Each lead of a fuel level sender ends in a crimped receptacle that pushes onto a flat blade, 2.8 × 0.8 mm. The receptacle needs an insulating cover that also takes the push and pull of the hand. Distances are from the receptacle's front face, backward.

- Receptacle: 14 mm long. The socket is 3.8 × 1.4 mm over the first 6.5 mm, and the crimp barrel behind is 2 mm across. The barrel starts 8.5 mm from the front, after a low neck, and its underside is level with the socket's.
- A sprung lance stands 0.6 mm below the socket's underside. Its free end faces back, 5.3 mm from the front.
- The lead is 1.4 mm across, and the receptacle is already crimped on when it is fitted.
- Petrol and ethanol, −40 to 80 °C.
- Two per sender, 200,000 a year.

PA6 bears fuel and is tough enough for thin walls, so the sleeve is injection moulded in it, 21.5 mm long and 6.2 × 4.6 mm outside.

The receptacle enters from the lead's end and stops against two cheeks. They leave a 3 mm mouth for the blade. The lance then springs into a channel and locks in front of a step, 5.6 mm behind the receptacle's front, so it has 0.3 mm of play. A roof over the socket keeps it from lifting off the step when the lead is pulled.

Cores from both ends meet at that step, which forms the undercut without a slide. The thinnest wall, under the channel, is about 0.6 mm. A notch at the rear gives the lead room to bend.

CAD program (FreeCAD, mm):

```python
"""Sleeve. z runs from the lead's end to the mouth; the receptacle's front face rests at z = 20.3, its lance toward -y."""

import math

import FreeCAD as App
import Part
from FreeCAD import Vector

DRAFT = 0.6
SLEEVE_L, SLEEVE_W, MOUTH_W, MOUTH_L, LEAD_NOTCH_W, LEAD_NOTCH_L = 21.5, 6.2, 3, 1.2, 2, 2
SLEEVE_T, ROOM_W, ROOM_T, ROOM_Y = 4.6, 4.6, 2.5, 0.2
ROOF_Y, ROOF_Z = 0.8, 13  # holds the socket down on its lance
CHANNEL_W = 1.7
CHANNEL_Y = -1.4
STEP_Z = 14.7
BLADE_W = 2.8


def rounded_rect(w, t, r, y, z):
    """Wire of a rectangle with rounded corners, centred on x = 0 and the given y."""
    cx, cy = w / 2 - r, t / 2 - r
    centres = [(cx, cy), (-cx, cy), (-cx, -cy), (cx, -cy)]
    arcs = [
        Part.makeCircle(r, Vector(px, y + py, z), Vector(0, 0, 1), 90 * i, 90 * (i + 1))
        for i, (px, py) in enumerate(centres)
    ]
    edges = []
    for i, arc in enumerate(arcs):
        following = arcs[(i + 1) % 4]
        edges += [arc, Part.makeLine(arc.Vertexes[-1].Point, following.Vertexes[0].Point)]
    return Part.Wire(edges)


def drafted_block(w, t, r, length, y=0):
    """Rounded block on z = 0 that narrows upward by the draft."""
    inset = length * math.tan(math.radians(DRAFT))
    bottom = rounded_rect(w, t, r, y, 0)
    top = rounded_rect(w - 2 * inset, t - 2 * inset, r - inset, y, length)
    return Part.makeLoft([bottom, top], True, True)


def rectangle(w, t, y, z):
    """Wire of a rectangle, centred on x = 0 and the given y."""
    return Part.makePolygon([
        Vector(-w / 2, y - t / 2, z),
        Vector(w / 2, y - t / 2, z),
        Vector(w / 2, y + t / 2, z),
        Vector(-w / 2, y + t / 2, z),
        Vector(-w / 2, y - t / 2, z),
    ])


def sleeve_room():
    """The receptacle's room, open to the lead's end."""
    room = drafted_block(ROOM_W, ROOM_T, 0.45, SLEEVE_L - MOUTH_L, ROOM_Y)

    x = -BLADE_W / 2
    roof_profile = Part.makePolygon([
        Vector(x, ROOF_Y + 1, ROOF_Z - 1.5),
        Vector(x, ROOF_Y + 1, SLEEVE_L),
        Vector(x, ROOF_Y - 0.1, SLEEVE_L),
        Vector(x, ROOF_Y, ROOF_Z),
        Vector(x, ROOF_Y + 1, ROOF_Z - 1.5),
    ])
    roof = Part.Face(roof_profile).extrude(Vector(BLADE_W, 0, 0))

    r = LEAD_NOTCH_W / 2
    notch_sides = Part.makePolygon([
        Vector(-r, 0, LEAD_NOTCH_L - r),
        Vector(-r, 0, -LEAD_NOTCH_L),
        Vector(r, 0, -LEAD_NOTCH_L),
        Vector(r, 0, LEAD_NOTCH_L - r),
    ])
    notch_end = Part.Arc(
        Vector(r, 0, LEAD_NOTCH_L - r), Vector(0, 0, LEAD_NOTCH_L), Vector(-r, 0, LEAD_NOTCH_L - r)
    ).toShape()
    notch_profile = Part.Wire(notch_sides.Edges + [notch_end])
    lead_notch = Part.Face(notch_profile).extrude(Vector(0, SLEEVE_T, 0))
    return room.cut(roof).fuse(lead_notch)


sleeve = drafted_block(SLEEVE_W, SLEEVE_T, 0.8, SLEEVE_L).cut(sleeve_room())

# Mouth between two cheeks that stop the receptacle
mouth = Part.makeBox(
    MOUTH_W, SLEEVE_T, 2 * MOUTH_L, Vector(-MOUTH_W / 2, -SLEEVE_T / 2, SLEEVE_L - MOUTH_L)
)
sleeve = sleeve.cut(mouth)

# Channel that ends in the step for the lance
channel_l = SLEEVE_L - STEP_Z
flare = 2 * channel_l * math.tan(math.radians(DRAFT))
channel = Part.makeLoft(
    [
        rectangle(CHANNEL_W, 1, CHANNEL_Y + 0.5, STEP_Z),
        rectangle(CHANNEL_W + flare, 1 + flare, CHANNEL_Y + 0.5, SLEEVE_L),
    ],
    True,
    True,
)

result = sleeve.cut(channel).removeSplitter()
Part.show(result)
```
